On top of a robot's moving head, two flexible lines have to be anchored side by side. One is an arch of leads in a 12 mm sleeve, coming down from above. The other is a 9 mm corrugated hose that rises from the same spot and loops over to the tool.

The datum is the rear left corner of the head's flat top; x is to the right, y toward the front. The arch's axis is at x = -7, y = 10, so beside the head, and its leads must get out at the bottom. The hose's axis is at x = -7, y = 24.

The top is 26 mm deep solid plastic from x = 0 to 16. A 6 mm guide rod at x = 7, y = 24 must stay free to be drawn upward.

The head travels 453 mm and the tool 204 mm, so both lines flex all the time. Allow a 10 N tug. The hose must go in last, with its wires already connected. Two a year.

With the wires connected, the hose can't be threaded, so it gets an open ring. The bore is 9.2 mm and the mouth 7 mm, so the 9 mm hose snaps in from the front. A rib 0.5 mm high, half way up, stands in one of its grooves and takes the tug.

The arch gets a closed tube next to it, 18 mm outside with a 12.4 mm bore. Both are 18 mm high, which guides the lines upright before they bend. The tube stands beside the head, so its bore is open below. A notch 8 x 8 mm at its foot gives the leads a second way, to the side. The tube only guides the arch: the 12 mm sleeve slides in its bore, which alone would take none of the 10 N tug. So a tongue 8 mm wide and 3 mm thick rises 10 mm above the tube, on its right. A 2.5 mm cable tie binds the sleeve to it before the hose goes in, with its lock to the left; a groove 1.2 mm deep keeps the tie in place. Drawn to 30 N, the tie presses the sleeve on the tongue with about 60 N. At a friction of 0.2 on both sides that holds about 24 N, and a soft sleeve is squeezed onto its leads. Ties as mere stops above and below the tube would need no tongue, but on a soft sleeve they can shrink into the bore, and below the tube only 1 mm is free between the sleeve and the head's side.

A foot 4 mm thick reaches onto the head's top, with two M3 screws 13 mm to the right of the arch's axis. It is 18 mm wide and ends 2 mm short of the guide rod. PETG, printed standing on the foot, needs no tooling. The ring's 2.4 mm wall hardly bends at the mouth: to open it by 2 mm would take roughly 100 N on each lip. The corrugated hose gives instead, pressed in one end first.

The model, in build123d:

```python
"""Head socket. The origin lies on the arch's axis, level with the head's top; x is to the right, y toward the rear, z up."""

from collections import namedtuple
from build123d import *

UP = (0, 0, 1)
FORE = (0, -1, 0)
ON_BASE = (Align.CENTER, Align.CENTER, Align.MIN)
ARCH_D = 12
HOSE_D = 9
SOCKET_D, SOCKET_H, SOCKET_FOOT, SOCKET_HOLES = 18, 18, 4, [(13, -5), (13, 5)]
HOSE_RING_D, HOSE_MOUTH, HOSE_RIB, HOSE_BESIDE = 14, 7, 0.5, (0, -14)  # the hose has a ring of its own in front of the arch's
TONGUE_X, TONGUE_W, TONGUE_H = (6.5, 9.5), 8, 10  # a cable tie binds the arch's sleeve to a tongue above the tube
TIE_GROOVE_W, TIE_GROOVE_DEPTH = 3.2, 1.2
Bore = namedtuple("Bore", "at along d depth sink", defaults=(0,))
M3_CLEAR = 3.4


def block(x, y, z, mode=Mode.ADD):
    """A box between the given limits along each axis."""
    with Locations((sum(x) / 2, sum(y) / 2, sum(z) / 2)):
        Box(abs(x[1] - x[0]), abs(y[1] - y[0]), abs(z[1] - z[0]), mode=mode)


def both(size):
    return -size / 2, size / 2


def round_bar(d, length, at=(0, 0, 0), along=UP, mode=Mode.ADD):
    with Locations(Plane(at, z_dir=along)):
        Cylinder(d / 2, length, align=ON_BASE, mode=mode)


def drill(holes):
    for size in dict.fromkeys((h.d, h.depth, h.sink) for h in holes):
        d, depth, sink = size
        with Locations(*[Plane(h.at, z_dir=h.along) for h in holes if (h.d, h.depth, h.sink) == size]):
            Cylinder(d / 2, depth, align=ON_BASE, mode=Mode.SUBTRACT)
            if sink:
                Cone(sink / 2, d / 2, (sink - d) / 2, align=ON_BASE, mode=Mode.SUBTRACT)


def outline(points, plane=Plane.XY):
    """A face from corners (u, v, radius)."""
    with BuildSketch(plane) as sketch:
        Polygon(*[p[:2] for p in points], align=None)
        for u, v, radius in points:
            if radius:
                fillet(sketch.vertices().sort_by_distance((u, v, 0))[0], radius)
    return sketch.sketch


def sharp(points, plane=Plane.XY):
    return outline([(*p, 0) for p in points], plane)


def make_loom_socket():
    with BuildPart() as socket:
        block((0, SOCKET_HOLES[0][0] + 4), both(SOCKET_D), (0, SOCKET_FOOT))
        fillet(socket.edges().filter_by(Axis.Z).group_by(Axis.X)[-1], 3)
        round_bar(SOCKET_D, SOCKET_H)
        round_bar(ARCH_D + 0.4, SOCKET_H, mode=Mode.SUBTRACT)
        block((-SOCKET_D, 0), both(8), (0, 8), Mode.SUBTRACT)  # second way out for the leads
        drill([Bore((x, y, 0), UP, M3_CLEAR, SOCKET_FOOT) for x, y in SOCKET_HOLES])
    return socket.part


def hose_ring(at, along, mouth, length):
    """The corrugated hose snaps in through the mouth, and a rib stands in one of its grooves."""
    plane, r, middle = Plane(at, mouth, Vector(mouth).cross(Vector(along))), HOSE_D / 2 + 0.1, length / 2
    bore = [(0, 0), (r, 0), (r, middle - 0.8), (r - HOSE_RIB, middle - 0.2), (r - HOSE_RIB, middle + 0.2), (r, middle + 0.8), (r, length), (0, length)]
    round_bar(HOSE_RING_D, length, at, along)
    revolve(sharp(bore, plane), Axis(at, along), mode=Mode.SUBTRACT)
    extrude(sharp([(0, 0), (HOSE_D, 0), (HOSE_D, length), (0, length)], plane), amount=HOSE_MOUTH / 2, both=True, mode=Mode.SUBTRACT)


with BuildPart() as socket:
    add(make_loom_socket())
    block(TONGUE_X, both(TONGUE_W), (0, SOCKET_H + TONGUE_H))
    block((TONGUE_X[1] - TIE_GROOVE_DEPTH, TONGUE_X[1]), both(TONGUE_W), [SOCKET_H + TONGUE_H / 2 + z for z in both(TIE_GROOVE_W)], Mode.SUBTRACT)  # keeps the tie in place
    hose_ring((*HOSE_BESIDE, 0), UP, FORE, SOCKET_H)

result = socket.part
```
